This wheel guides a rubber track where it meets the ground at the front of a 110 kg machine. It has no spring. Positions count from the track's middle plane.

- Wheel axis 87 mm above ground; belt and cleats under the wheel take 22 mm.
- Track 120 mm wide, with lugs 26 mm wide and 16 mm high along its middle.
- Frame plate at 49 mm inboard. The axle's 36 mm foot reaches out from it to 42 mm. Centred 36 mm above the axle's middle, the head of an M10 button screw, 17.5 mm across, stands out from the plate to 43.5 mm.
- Axle 15 mm, with two 6202 bearings (35 × 11 mm) in tolerance rings 37 mm outside and 10 mm wide. The bearings' outer faces lie at ±39 mm, and a spacer of 20 mm diameter joins their inner rings.
- Outboard, a 62 mm cap, 10 mm thick, is held by four M5 × 20 screws on a 48 mm circle.
- Load up to 1,600 N in a 3 g kerb jolt; up to 140 rpm, in water and grit.
- 240 a year.

Axle height less track thickness gives 65 mm of radius, so the wheel is 130 mm in diameter. It is a spool: two 30 mm treads either side of a 30 mm groove, which leaves the lugs 2 mm on each side. The groove goes down to a 54 mm hub, far below the lugs' tips, and saves weight.

The treads reach ±45 mm, but the axle's foot already stands at 42 mm. Each face is therefore dished 6 mm deep and 104 mm wide, which also takes the cap. The width is for the M10 screw's head, whose far edge lies 45 mm from the wheel's axis; the dish's floor reaches 49 mm.

PA6 runs quietly on rubber and doesn't rust, but swells when wet. The 37 mm seats are 11.3 mm deep for 11 mm bearings, so the nylon can grow between them. Four M5 holes, threaded 13 mm deep, stand 3 mm clear of the seat.

At 240 a year a mould for such thick walls isn't worth its price; the wheel is turned from cast rod.

The model, in CadQuery:

```python
"""Front wheel."""

import cadquery as cq

PITCH = {3: 0.5, 4: 0.7, 5: 0.8, 6: 1, 8: 1.25, 10: 1.5, 12: 1.75}
LEAD = 0.5  # lead-in chamfer
FRONT_D = 130
WHEEL_W = 90
DISH = 6
GROOVE_W, GROOVE_DEEP, WHEEL_HUB_D = 30, 18, 54
FRONT_DISH_D = 104
WHEEL_BEARING = (15, 35, 11)
WHEEL_BORE = 22
TOLERANCE_RING = (37, 10)  # outside and width; it still grips bearing and wheel when the nylon is wet and warm
NYLON_FLOAT = 0.3  # a seat is so much deeper than its bearing, so that the nylon can swell between the bearings
HUB_CAP_R = 24
DISC_FLOOR = WHEEL_W / 2 - DISH


def half_section(*corners):
    """Half the section of a round piece about Z, through (r, z)."""
    return cq.Workplane("XZ").polyline(corners).close()


def tapped(d, depth):
    """A blind tapped hole, down from z = 0: the thread, its run-out and the drill's point."""
    pitch = PITCH[d]
    core, floor = round(d - pitch, 1) / 2, depth + 3 * pitch
    section = half_section((0, 0), (d / 2, 0), (d / 2, -depth), (core, -depth), (core, -floor), (0, -floor - 0.6 * core))
    return section.revolve(360, (0, 0), (0, 1))


def twin_wheel(d, width, dish_d):
    """A spool that straddles the track's lugs, with a seat for a bearing in each face."""
    seat_r, seat_l = TOLERANCE_RING[0] / 2, WHEEL_BEARING[2] + NYLON_FLOAT
    face = width / 2 - DISH
    groove_r = min(d / 2 - GROOVE_DEEP, WHEEL_HUB_D / 2)
    upper = [
        (WHEEL_BORE / 2, face - seat_l - 1.5),
        (15, face - seat_l - 1.5),
        (15, face - seat_l),
        (seat_r, face - seat_l),
        (seat_r, face - LEAD),
        (seat_r + LEAD, face),
        (dish_d / 2 - 3, face),
        (dish_d / 2, width / 2),
        (d / 2 - 2, width / 2),
        (d / 2, width / 2 - 2),
        (d / 2, GROOVE_W / 2),
        (groove_r, GROOVE_W / 2),
    ]
    lower = [(r, -z) for r, z in reversed(upper)]
    return half_section(*upper, *lower).revolve(360, (0, 0), (0, 1))


def make_front_wheel():
    screw_hole = tapped(5, 13).val()
    screw_holes = (
        cq.Workplane("XY", origin=(0, 0, DISC_FLOOR))
        .polarArray(HUB_CAP_R, 20, 360, 4)
        .eachpoint(lambda loc: screw_hole.moved(loc))
    )
    return twin_wheel(FRONT_D, WHEEL_W, FRONT_DISH_D).cut(screw_holes)


result = make_front_wheel()
```
